Where the cable leaves a potted switch it must not kink at the housing's edge. Design the bush that eases the bend. A crimp ring in the resin takes the cable's pull, so the bush need not.

Datum: the housing's end face and the cable's axis.

- Cable: 6 mm vinyl sheath, running on into the housing.
- Housing hollow: 6.4 mm wide, floor 6.4 mm below the axis, roof 3.5 mm above it, open at the end face.
- Crimp ring: begins 3.2 mm inside the end face.
- Resin: poured in with the cable end up, after the bush is fitted; below the hollow's floor a slot must stay open for it, and the hollow's two upper corners for the air.
- Outside: nothing may rise more than 4.4 mm above the axis.
- Oil, chips, -10 to 60 °C.

The bush has to flex with the cable and stretch over it, which points to a soft moulded TPU. Its bore starts at 5.6 mm, so it grips the 6 mm sheath and is bonded there.

Outside the housing is a collar 8 mm across and 5 mm long. It spreads the bend. Stretched over the sheath it stands 4.1 mm from the axis at the top, and the hollow's upper corners, which reach 4.6 mm from the axis, stay open for the air.

Inside, a tongue lies under the cable and reaches 2.7 mm in, short of the crimp ring. Its last 1.5 mm drops as a hook to just above the hollow's floor. Resin sets in the 1.2 mm between the hook and the end face, so the bush cannot pull out. The tongue is 6.3 mm wide, and the slot below the floor stays free for pouring.

The mould parts between collar and tongue, with a pin for the cable's bore, which has 0.6° of draft. Under the tongue's stem the collar's half of the mould must reach 1.2 mm in, to the back of the hook; a flat parting would lock the hook in.

The model, in CadQuery:

```python
"""Cable bush. x runs out of the housing, whose end face is at x = 25; the cable's axis is at y = 0, z = 7.6."""

import math
import cadquery as cq

EDGE = 0.3  # chamfer of the tongue's inner end and of the bore's outer mouth
SW_LEN = 25
SW_W = 8.2
SW_GAP = 0.3
SW_WALL = 0.9
DRAFT, ROOM_R = 0.6, 0.4
CABLE_D = 6
CABLE_H = 7.6
BUSH_D, BUSH_LEN = 8, 5
BUSH_GRIP = 0.4  # the bush is stretched over the sheath and bonded to it
TONGUE_LEN, TONGUE_FOOT, TONGUE_TOP, TONGUE_PLAY, HOOK_LEN = 2.7, 3.3, 5.6, 0.1, 1.5  # the bush's tongue hooks behind the resin


def tongue(play):
    """The part of the bush that lies in the housing, under the cable: a stem, and a hook that reaches down to the floor."""
    start, floor = SW_LEN - TONGUE_LEN, SW_GAP + SW_WALL + play / 2
    return (
        cq.Workplane("XZ")
        .polyline([(start, floor), (start + HOOK_LEN, floor), (start + HOOK_LEN, TONGUE_FOOT), (SW_LEN, TONGUE_FOOT), (SW_LEN, TONGUE_TOP), (start, TONGUE_TOP)])
        .close()
        .extrude(SW_W / 2 - SW_WALL - play / 2, both=True)
    )


def bush_bore():
    length, radius = TONGUE_LEN + BUSH_LEN, (CABLE_D - BUSH_GRIP) / 2
    cone = cq.Solid.makeCone(
        radius, radius + length * math.tan(math.radians(DRAFT)), length,
        pnt=cq.Vector(SW_LEN - TONGUE_LEN, 0, CABLE_H), dir=cq.Vector(1, 0, 0),
    )
    return cq.Workplane(obj=cone)


plug, bore = tongue(TONGUE_PLAY), bush_bore()
plug = plug.edges("|X").edges("<Z").fillet(ROOM_R)
plug = plug.faces("<X").edges().chamfer(EDGE)

collar = (
    cq.Workplane("YZ", origin=(SW_LEN, 0, CABLE_H))
    .circle(BUSH_D / 2)
    .extrude(BUSH_LEN, taper=DRAFT)
)
bush = plug.union(collar).cut(bore)
bush = bush.faces(">X").edges(cq.selectors.RadiusNthSelector(0)).chamfer(EDGE)

result = bush
```
